Please design the tab that hangs from a transformer's hood in front of the sill, where a staple locks it. We need 1,200 a year, for outdoor use within public reach.

Take x from the centre, height from the base, and depth forward from the sill's front face. The hood's front panel has its face at depth 1 and its lower edge at height 124. The staple is 5 mm wide and 40 tall, centred at x = -29, height 74. It stands 3 mm proud when drawn back and 27 mm when out. The rear edge of its padlock hole is then at depth 8.

A lock bolt sits in a 33 mm recess at x = -60, height 80, and needs a socket wrench. Bolt heads 20 mm across stand at x = -108 and 36, height 80. The hood's handle begins at height 180.

As the hood closes, the tab sinks 0.57 mm for each millimetre that it moves in. Someone heaving at the handle with 500 N, 0.90 m from the hinge, loads the staple 0.48 m from it: 940 N upward.

The tab must pass the staple, leave the bolt open to a socket and resist a heave on the hood. It is a flat 4 mm S235 plate, laser-cut, 113 mm wide and 117 mm tall. Its upper 41 mm lap the hood's panel for welding.

The slot is 11 x 44 mm for a 5 x 40 mm staple. The drawn-back staple still enters the slot by 2 mm while the tab comes in on its arc, a shift of 1.1 mm in height; the slot allows 2 mm. The 3 mm on each side takes up the hood's sideways errors.

In a heave, the staple bears on the 4 mm bridge below the slot. Held at both ends over 11 mm, it sees 940 x 11 / 8 = 1,290 N·mm on 10.7 mm³, or 121 MPa.

At 4 mm thick, the tab ends 3 mm short of the padlock hole. A 33 mm eye matches the bolt's recess, and the sides clear the bolt heads by 5.5 mm. There is also an 18 mm hole at x = 0, and the lower corners are chamfered.

The part in build123d (millimetres):

```python
"""Lock tab. x counts from the centre and z from the base; the front is toward -y, and the sill's front face lies at y = -479."""

from build123d import *

SILL_H = 125
HOOD_D = 480
TAB_X, TAB_W, TAB_T, TAB_DROP, TAB_LAP = -36, 113, 4, 77, 40
TAB_CORNER, TAB_HOLE, TAB_SLOT, TAB_EYE_X, TAB_EYE_D = 10, 18, (11, 44, 3), -60, 33
LOCK_Z = 80
STAPLE_X, TAB_SLOT_Z = -29, 74


def across(y):
    """The upright plane at y; it faces the front."""
    return Plane.XZ.offset(-y)


with BuildPart() as tab:
    with BuildSketch(across(-HOOD_D)) as outline:
        with Locations((TAB_X, SILL_H - TAB_DROP)):
            Rectangle(TAB_W, TAB_DROP + TAB_LAP, align=(Align.CENTER, Align.MIN))
        chamfer(outline.vertices().group_by(Axis.Y)[0], TAB_CORNER)
        with Locations((TAB_EYE_X, LOCK_Z)):
            Circle(TAB_EYE_D / 2, mode=Mode.SUBTRACT)
        with Locations((0, LOCK_Z)):
            Circle(TAB_HOLE / 2, mode=Mode.SUBTRACT)
        with Locations((STAPLE_X, TAB_SLOT_Z)):
            RectangleRounded(*TAB_SLOT, mode=Mode.SUBTRACT)
    extrude(amount=TAB_T)

result = tab.part
```
